Holds the elbow drive on a robot's upper arm.
- Datum: the elbow's axis at the drive's output face; y up the arm, z into the drive.
- Drive: housing 64 mm across, face at z = 8.7, six M3 threads on a 57.5 circle. Its bearing's outer ring, 51 across, stands out to z = 7 and must be clamped. A 46 mm output flange turns inside, and the forearm's link, 46 mm wide, turns in front of z = 0. It reaches 46 mm from the axis and folds from straight down by up to 120 degrees; its end flange, from 40 mm out, also passes beside the ring.
- Arm: a 10 mm plate, centred on x = 0, that lies above the drive and behind z = 8.5. Its edge there faces -z, as the drive's output does, with M5 threads at y = 42 and 74. At y = 80.5 the plate steps forward over the edge.
- Electronics cover the front face of that plate from y = 59 up and its rear face from y = 88 up, and stand out over its edge. The other arm is a mirror image and should take the same piece.
- Load: 37 N m peak about the elbow's axis.
- Two a year.

Above y = 59 the ring may not stand out in front of the arm's plate, nor behind it if it is to fit both arms, yet the screws need to be far apart to hold the drive's torque. So the body tapers from a 66 mm ring to 22 mm at y = 55, and a lug 9.8 mm wide goes on beside the electronics to y = 80.

The lug decides the material. If the two M5 screws alone hold 37 N m over their 32 mm, each takes 1.16 kN. At the lug's root, 19 mm from the upper screw, that is 22 N m on a section 5 x 9.8 mm: about 275 MPa. 6061 would be at its yield there; 7075-T6 has about 500.

The piece is milled 5 mm thick. A 51.04 seat, 1.5 deep, clamps the bearing ring before the housing touches, and the 48 mm bore clears the output flange. The M3 heads end 0.5 mm short of the forearm's link. The M5 heads stand 1.5 mm past z = 0, but with the elbow bent by 120 degrees the link is still 9 mm from the lower one.

The model, in FreeCAD:

```python
"""Elbow ring."""

import FreeCAD as App
import Part
from FreeCAD import Vector
from math import acos, atan2, cos, degrees, hypot, radians, sin

CLEARANCE = {2: 2.4, 2.5: 2.9, 3: 3.4, 4: 4.5, 5: 5.5, 6: 6.6, 8: 9}  # ISO 273
SLIP = 0.04  # play of the bearing's outer ring in its seat, added to the seat
LEAD_IN = 0.4


def polar(radius, angle):
    return radius * cos(radians(angle)), radius * sin(radians(angle))


def bolt_circle(d, count, start=90):
    return [polar(d / 2, start + 360 * k / count) for k in range(count)]


def line(a, b):
    return Part.LineSegment(Vector(*a), Vector(*b)).toShape()


def arc(center, radius, start, end):
    """An arc in the plane z = center[2], between two angles."""
    points = [Vector(*center) + Vector(*polar(radius, a), 0) for a in (start, (start + end) / 2, end)]
    return Part.Arc(*points).toShape()


def bore(shape, d, start, end, at=((0, 0),)):
    for x, y in at:
        shape = shape.cut(Part.makeCylinder(d / 2, end - start, Vector(x, y, start)))
    return shape


def seat(shape, face, d, depth):
    """Bearing seats and pilots, with their lead-in."""
    shape = bore(shape, d, face - depth, face)
    return shape.cut(Part.makeCone(d / 2, d / 2 + LEAD_IN, LEAD_IN, Vector(0, 0, face - LEAD_IN)))


ARM = dict(flange=46, roller=(51, 40, 7, 12), flare=(64, 8.5, 17), mount=(57.5, 6, 3))


def holes(circle, turn=0):
    """The holes of a bolt circle; they lie alike on both sides of the y axis."""
    d, count, _ = circle
    return bolt_circle(d, count, 90 + 180 / count + turn)


def drive_seat(shape, d, thickness=6):
    """What a link needs to take a drive whose flared housing lies on its upper face: the bearing's pilot, the way for the flange, the screw holes."""
    face = d["flare"][1]
    shape = bore(shape, d["flange"] + 2, face - thickness, face)
    shape = seat(shape, face, d["roller"][0] + SLIP, face - d["roller"][2])
    return bore(shape, CLEARANCE[d["mount"][2]], face - thickness, face, holes(d["mount"]))


ARM_RING = 33
ARM_SPINE = 10  # thickness
ELBOW_SCREWS, ELBOW_LUG = (42, 74), (55, 80)  # above the elbow

(shoulder, end), half = ELBOW_LUG, ARM_SPINE / 2 - 0.1
bottom, top = 3.5, ARM["flare"][1]
inner, outer = 2.1, 2  # corner radii at the lug's root and end

# The right side, from the ring's tangent point up to the end of the lug
tangent = degrees(atan2(shoulder, 11) - acos(ARM_RING / hypot(11, shoulder)))
right = [
    line((*polar(ARM_RING, tangent), bottom), (11, shoulder, bottom)),
    line((11, shoulder, bottom), (half + inner, shoulder, bottom)),
    arc((half + inner, shoulder + inner, bottom), inner, 270, 180),
    line((half, shoulder + inner, bottom), (half, end - outer, bottom)),
    arc((half - outer, end - outer, bottom), outer, 0, 90),
]
left = [e.mirror(Vector(0, 0, 0), Vector(1, 0, 0)) for e in right]
rim = arc((0, 0, bottom), ARM_RING, 180 - tangent, 360 + tangent)
tip = line((half - outer, end, bottom), (outer - half, end, bottom))
profile = Part.Wire(Part.sortEdges([rim, *right, tip, *left])[0])

ring = Part.Face(profile).extrude(Vector(0, 0, top - bottom))
ring = drive_seat(ring, ARM, thickness=5)
ring = bore(ring, CLEARANCE[5], bottom, top, [(0, y) for y in ELBOW_SCREWS])

result = ring
Part.show(result)
```
